- Short straight wall between a reject pan and the space under a sorting ledge. Caps, 20 mm across and 13 high, tip off the ledge into the pan.
- Datum: the bowl's axis. x is the distance out to the chute, y runs along it against the flow; heights are above the bench.
- Ledge: inner edge at x 232, underside at height 296.8 at y 88 and 293.9 at y 22. The open ledge starts at y 80; upstream of that the same floor runs on, wider, over the line of this wall, and needs support there.
- Three scallops cut into the ledge's edge, near y 63, 45 and 27. A tipping cap dips through them.
- Pan floor: 2 mm thick, underside at height 276 at y 88 and 275.3 at y 22.
- Neighbouring pan walls join at y 88.5 and y 22.
- No cap may slip out of the pan under the ledge.
- Shakes at 88 Hz; dry. 200 a year.

This wall has to hold up the ledge at one end and keep out of the way at the other. From y 80 to 88 it reaches the ledge's underside and is welded to it. From y 80 down to y 22, along the scallops, I cut the top 8 mm lower, so a cap that dips through a scallop has room to turn over.

Eight millimetres is also a safe gap: a cap is 13 mm at its thinnest and can't slide out beneath the ledge.

The piece is a flat blank of 2 mm stainless 304, laser cut with the step in its outline, and needs no bending. It stands at x 230.6, right under the ledge's edge, and runs down to the underside of the pan floor. It is lined with the rest of the pan after welding.

The part in CadQuery (millimetres):

```python
"""Chute web. The pan's wall under the edge of the open ledge. It is cut down where caps tip through the scallops.

It is drawn with x out to the chute, then turned 125 degrees anticlockwise about the bowl's axis, to its place on the bowl.
"""

import math
import cadquery as cq

PLATE_TOP = 252
CLAMP_STEP = 6
BOWL_R = 195
SHEET_T = 2
WALL_Z = PLATE_TOP - CLAMP_STEP
RETURN_ANGLES = (109, 163)
RISER_GAP = 0.1
PAN_R = 266
PAN_STEP_ANGLE = 274.5
LOWER_PAN_Z = (280.5, 278.5, 275)
TRAY_ANGLE = 189
LOW_WALL = ((PAN_R, PAN_STEP_ANGLE), (265, 235), (277, TRAY_ANGLE))
RETURN_WALL = ((281.5, TRAY_ANGLE), (267, 165), (247, 146))
PAN_END_Y = 22
TRAY_R = 301
CHUTE_ANGLE = 125
CHUTE_X = 249
CHUTE_Z = 300
CHUTE_BANK = 8
CHUTE_FALL = 2.5
CHUTE_START = math.sqrt(TRAY_R ** 2 - CHUTE_X ** 2)
SORT_CUT_RELIEF_Y, SORT_CUT_RELIEF = 80, 8


def sin(angle):
    return math.sin(math.radians(angle))


def cos(angle):
    return math.cos(math.radians(angle))


def tan(angle):
    return math.tan(math.radians(angle))


def polar(radius, angle, z=0):
    return cq.Vector(radius * cos(angle), radius * sin(angle), z)


def plane_through(*places):
    """The plane through three places, facing up."""
    a, b, c = (polar(*place) for place in places)
    normal = (b - a).cross(c - a)
    return cq.Plane(origin=a, xDir=b - a, normal=normal if normal.z > 0 else normal * -1)


def under_chute(x, y):
    return CHUTE_Z + (y - CHUTE_START) * tan(CHUTE_FALL) + ((CHUTE_X - x) * sin(CHUTE_BANK) - SHEET_T) / cos(CHUTE_BANK) / cos(CHUTE_FALL)


PAN_TIP = (BOWL_R, RETURN_ANGLES[0] + 0.4)
LOWER_PAN = plane_through(*[(*place, z) for place, z in zip((LOW_WALL[0], LOW_WALL[-1], PAN_TIP), LOWER_PAN_Z)])
CHUTE_WEB = polar(RETURN_WALL[-1][0], RETURN_WALL[-1][1] - CHUTE_ANGLE)

head = CHUTE_WEB.y - RISER_GAP
top = ((head, 0), (SORT_CUT_RELIEF_Y, 0), (SORT_CUT_RELIEF_Y, SORT_CUT_RELIEF), (PAN_END_Y, SORT_CUT_RELIEF))
below_pan = cq.Workplane(LOWER_PAN).rect(2000, 2000).extrude(-100)
web = (
    cq.Workplane("YZ")
    .workplane(offset=CHUTE_WEB.x)
    .polyline([(PAN_END_Y, WALL_Z), (head, WALL_Z), *[(y, under_chute(CHUTE_WEB.x + SHEET_T, y) - drop) for y, drop in top]])
    .close()
    .extrude(SHEET_T)
    .rotate((0, 0, 0), (0, 0, 1), CHUTE_ANGLE)
    .cut(below_pan)
)

result = web
```
